Holds a shock absorber and a stop screw at the end of a linear slide. Datum: middle of the slide's mounting face, y across, z up.

- Absorber and stop screw: M14 × 1.5, at y ±18, z 61. Either may push outward with 700 N.
- Bolts to the outer face of an end cap, 76 mm wide, from z 0.5 to 51.5. The cap has M4 threads at (±13, 44) and (±11, 5), and two 4 mm dowels at (±28, 23.5) that stand out 4.5 mm.
- A steel tail 4 mm wide sticks 8 mm out of the cap at y 0, z 41.5. A fitter must be able to grip it, and it must stay shielded.
- The plate must not touch the machine's surface at z 0.
- Room: up to z 70.5, where tooling on the slide's table may pass over the plate.
- 400 a year, in workshop air.

The load pushes the plate's top away from the cap, so it bends about the upper screws, 17 mm below the absorber. Beside a screw's counterbore 23 × 9 mm remains: 700 × 17 / (23 × 9² / 6) ≈ 38 MPa, which is low for 6061-T6. Nine millimetres also gives six turns of M14 × 1.5.

I mill it from plate in two set-ups and anodise it black.

A 15 mm notch runs down the middle to z 40.5, just under the steel tail. The tail can be gripped there, and ends 1 mm inside the plate's outer face. The notch's bottom corners are rounded to 3.5 mm.

The screw heads are sunk 4.4 mm. The dowels place the plate through slip-fit holes. It ends at z 0.5, clear of the machine, and at z 69.5, which leaves only 1.5 mm over the M14 threads. The thinnest wall, 0.75 mm, lies under the lower screw heads.

CAD program (build123d, mm):

```python
"""Lug plate. y and z are measured from the brief's datum; x is 0 on the cap's outer face and runs outward."""

import math
from collections import namedtuple
from build123d import *

Tapped = namedtuple("Tapped", "d pitch thread drill depth")
DRILL_TIP = math.tan(math.radians(20))  # point of a 140 degree drill, per mm of radius
LEAD = 0.3
EDGE = 0.3  # broken edges
M4_CLEAR, M4_SINK = 4.5, 7.5
DOWEL_SLIP = 4.03
DOWEL_DRILL = 3.8
DOWEL_PAST = 0.7
WIDTH = 76
CAP_FOOT_Z = 0.5  # caps and lug plates end above the mounting face, so that the barrel alone is bolted down on it
LUG_DOWEL_Y = 28
LUG_DOWEL_Z = 23.5
LUG_T, LUG_H, LUG_CORNER = 9, 69.5, 3
LUG_GAP, LUG_GAP_Z, LUG_GAP_R = 15, 40.5, 3.5
LUG_Y, LUG_Z = 18, 61
ABSORBER_TAP = Tapped(14, 1.5, LUG_T, 12.5, LUG_T)  # M14 x 1.5, for shock absorber and stop screw
LUG_SCREWS = [(s * y, z) for y, z in ((13, 44), (11, 5)) for s in (-1, 1)]
LUG_SINK_DEEP, LUG_DOWEL_DEEP = 4.4, 5


def facing(at, way):
    """A place whose z points along way: out of the mouth of a hole, or up a screw."""
    return Plane(origin=at, z_dir=way).location


def mouths(points, way):
    return Locations(*[facing(p, way) for p in points])


def turned(profile, axis=Axis.Z):
    """A solid of revolution from (radius, place along the axis)."""
    with BuildPart() as body:
        with BuildSketch(Plane.XZ):
            Polygon(*(profile if axis == Axis.Z else [(x, r) for r, x in profile]), align=None)
        revolve(axis=axis)
    return body.part


def hole(*steps, lead=0.0, point=False):
    """A hole down from each current location, in steps of (diameter, depth), with a lead-in and a drill's point if asked for."""
    r = steps[0][0] / 2
    profile, level = [(0, 0), (r + lead, 0)], -lead
    for d, depth in steps:
        profile += [(d / 2, level)] * bool(level) + [(d / 2, -depth)]
        level = -depth
    add(turned(profile + [(0, level - point * steps[-1][0] / 2 * DRILL_TIP)]), mode=Mode.SUBTRACT)


def tapped(t, lead=LEAD):
    blind = t.depth > t.thread
    hole((t.d, t.thread), *[(t.drill, t.depth)] * blind, lead=lead, point=blind)


def dowel_hole(d, depth):
    hole((d, depth), (DOWEL_DRILL, depth + DOWEL_PAST), lead=LEAD, point=True)


def both_sides(half):
    """The whole of an outline that is symmetric about its second axis."""
    return half + [(-p[0], *p[1:]) for p in reversed(half)]


def rounded(corners):
    """A face through corners (a, b) or (a, b, radius)."""
    with BuildSketch() as face:
        Polygon(*[c[:2] for c in corners], align=None)
        for r in sorted({c[2] for c in corners if len(c) == 3}):
            fillet([v for v in face.vertices() if any(c[2:] == (r,) and math.dist(c[:2], (v.X, v.Y)) < 1e-6 for c in corners)], r)
    return face.sketch


def break_ends(part, axis, size=EDGE):
    """Chamfers the outlines of the two outermost faces along axis."""
    faces = part.faces().filter_by(axis).sort_by(axis)
    chamfer(faces[0].outer_wire().edges() + faces[-1].outer_wire().edges(), size)


def lug_outline():
    w, gap = WIDTH / 2, LUG_GAP / 2
    return rounded(both_sides([(w, CAP_FOOT_Z), (w, LUG_H - LUG_CORNER), (w - LUG_CORNER, LUG_H), (gap + LUG_CORNER, LUG_H), (gap, LUG_H - LUG_CORNER), (gap, LUG_GAP_Z, LUG_GAP_R)]))


with BuildPart() as plate:
    extrude(Plane.YZ * lug_outline(), LUG_T, dir=(1, 0, 0))
    break_ends(plate, Axis.X)
    with mouths([(LUG_T, s * LUG_Y, LUG_Z) for s in (-1, 1)], (1, 0, 0)):
        tapped(ABSORBER_TAP, lead=0)
    with mouths([(LUG_T, y, z) for y, z in LUG_SCREWS], (1, 0, 0)):
        hole((M4_SINK, LUG_SINK_DEEP), (M4_CLEAR, LUG_T))
    with mouths([(0, s * LUG_DOWEL_Y, LUG_DOWEL_Z) for s in (-1, 1)], (-1, 0, 0)):
        dowel_hole(DOWEL_SLIP, LUG_DOWEL_DEEP)

result = plate.part
```
